Two wheels of a tracked robot, side by side, have to turn as one on a fixed axle, and this hub joins them. Measure from its inboard end. It runs on two ball bearings 50 × 72 × 12, one flush with each end, 185.5 mm apart over their outer faces. The wheels slide on from outboard. Their bores are 78.4: the first runs from 8 to 115, a spacer follows, and the second runs from 125 past the outboard end. Six M6 rods on a 104 circle run through both wheels and must be anchored here.

The belts pull at 61.5 and 171. A landing off a kerb puts an estimated 4.5 kN on either wheel. Outdoor use, grit and splashes; two hubs a year.

This is a long tube with a flange, so it is turned from 6061 and then drilled. The flange is 120 across and 8 thick, and its six tapped M6 holes anchor the rods.

The bearings press into seats of 71.975 at the ends. Between them the bore drops to 68, which leaves a 2 mm shoulder behind each outer ring. Outside, the tube is 78, so the wheels slide on with 0.2 all round.

Each wheel needs support only near the ends of its seat, so I keep lands at 8 to 27.5, 95.5 to 143.5 and from 169.5 on, and turn the stretches between down to 73. That saves about 0.15 kg and makes the wheels easier to slide on. The wall there is 2.5. With 4.5 kN at 61.5, the moment is 4,500 × 55.5 × 118 / 173.5 = 170 N m, and the thin section's 9,440 mm³ makes that 18 MPa. 6061 is ample. Six 15 mm windows lighten the flange between the rods.

The part in FreeCAD (millimetres):

```python
"""Front hub. z runs outboard from the robot's middle; the hub's inboard end is at z = 134.5."""

import math

import FreeCAD as App
import Part
from FreeCAD import Vector

B6910 = (50, 72, 12)
BEARING_FIT = 0.025
MAIN_W = 100
MAIN_X = 196
BELT_PLAY = 0.5
FLANGE_T = 3
HUB_X, HUB_END, HUB_D, HUB_BORE, HUB_FLANGE = 134.5, 320, 78, 68, 120
HUB_WAIST, HUB_WAISTS, HUB_WINDOWS = 73, ((162, 230), (278, 304)), (99, 15)  # each wheel sits on the lands at either side of its waist
RODS = 6
ROD_CIRCLE = 104
MAIN_IN = MAIN_X - (MAIN_W / 2 + BELT_PLAY + FLANGE_T)


def polar(r, angle, z=0):
    a = math.radians(angle)
    return Vector(r * math.cos(a), r * math.sin(a), z)


def windows(circle, count, d, start=0):
    """Cutters for a circle of holes through the flange."""
    height = MAIN_IN - HUB_X + 2
    return [Part.makeCylinder(d / 2, height, polar(circle / 2, start + k * 360 / count, HUB_X - 1)) for k in range(count)]


def groove(d, start, end):
    ring = Part.makeCylinder(d, end - start, Vector(0, 0, start))
    return ring.cut(Part.makeCylinder(d / 2, end - start, Vector(0, 0, start)))


def section(outside, inside, start=0, edge=0.5):
    """Half the section of a turned piece from its steps (diameter, where it ends), outer corners chamfered."""
    def steps(rows):
        ends = [start, *(z for _, z in rows)]
        return [Vector(d / 2, 0, z) for k, (d, _) in enumerate(rows) for z in ends[k:k + 2]]
    sharp, points = steps(outside) + steps(inside)[::-1], []
    for before, here, after in zip(sharp[-1:] + sharp, sharp, sharp[1:] + sharp[:1]):
        a, b = before - here, after - here
        size = min(edge, 0.4 * a.Length, 0.4 * b.Length)
        if a.cross(b).y > 0 and size > 0.25:
            points += [here + a.normalize() * size, here + b.normalize() * size]
        else:
            points.append(here)
    return Part.Face(Part.makePolygon(points + points[:1]))


def make_front_hub():
    seat, width = B6910[1] - BEARING_FIT, B6910[2]
    profile = section([(HUB_FLANGE, MAIN_IN), (HUB_D, HUB_END)], [(seat, HUB_X + width), (HUB_BORE, HUB_END - width), (seat, HUB_END)], HUB_X)
    hub = profile.revolve(Vector(0, 0, 0), Vector(0, 0, 1), 360)
    for waist in HUB_WAISTS:
        hub = hub.cut(groove(HUB_WAIST, *waist))
    hub = hub.cut(windows(ROD_CIRCLE, RODS, 6))
    return hub.cut(windows(HUB_WINDOWS[0], RODS, HUB_WINDOWS[1], 180 / RODS))


result = make_front_hub()
Part.show(result)
```
